- Lifts the marker of an oil-level gauge in a sealed transformer, and lets it sink by 20 when oil is lost.
- Datum: the flat underside of the gauge's boss, 30 across, against which the float rests when the tank is full.
- A 4 mm aluminium rod runs up through the boss on the axis and carries the marker; the two weigh 9 g. The rod's end goes 12 deep into the float.
- Two oil passages, 4 across, open in the boss's underside 10 from the axis. They must stay open with the float up.
- Room: 55 round the axis, 80 below the datum.
- Mineral oil of 0.87 g/cm³, up to 100 °C and 35 kPa, for 25 years without access. It is fitted after the works have been dried, and the tank is filled under vacuum.
- 1,000 a year.

Nobody can replace this part for 25 years, so it mustn't soak up oil or depend on one thin skin. A hollow float sinks after a single leak. Hard closed-cell NBR foam has no such weak point, and the rubber withstands mineral oil. It is blown in a shut mould from a weighed charge, which sets its density.

At 46 across and 22 high it has about 31 cm³. Oil that has 0.87 g/cm³ when cold has only about 0.82 at 100 °C, so the float then displaces 31 x 0.82 = 25.4 g. With 9 g to carry, it floats as long as the foam is lighter than (25.4 - 9)/31 = 0.53 g/cm³.

Only the middle 10 mm of the top is flat and touches the boss. From there it slopes down by 4 to the rim, so the two oil passages stay open.

The mould parts at that rim. Below it the side draws in by 1 for release, and the lower edge is rounded to 4. A 4.1 mm hole, 12 deep, takes the rod and its glue.

The model, in CadQuery:

```python
"""Float."""

import cadquery as cq

FLOAT_D = 46
FLOAT_H = 22
FLOAT_SHOULDER = 4
FLOAT_ROD_D = 4
FLOAT_ROD_IN = 12
FLOAT_TOP_D = 10
FLOAT_FILLET = 4

radius = FLOAT_D / 2
body = (
    cq.Workplane("XZ")
    .polyline([(0, 0), (FLOAT_TOP_D / 2, 0), (radius, -FLOAT_SHOULDER), (radius - 1, -FLOAT_H), (0, -FLOAT_H)])
    .close()
    .revolve(360, (0, 0, 0), (0, 1, 0))
    .faces("<Z")
    .edges()
    .fillet(FLOAT_FILLET)
    .faces(">Z")
    .workplane(origin=(0, 0, 0))
    .hole(FLOAT_ROD_D + 0.1, FLOAT_ROD_IN)
)

result = body
```
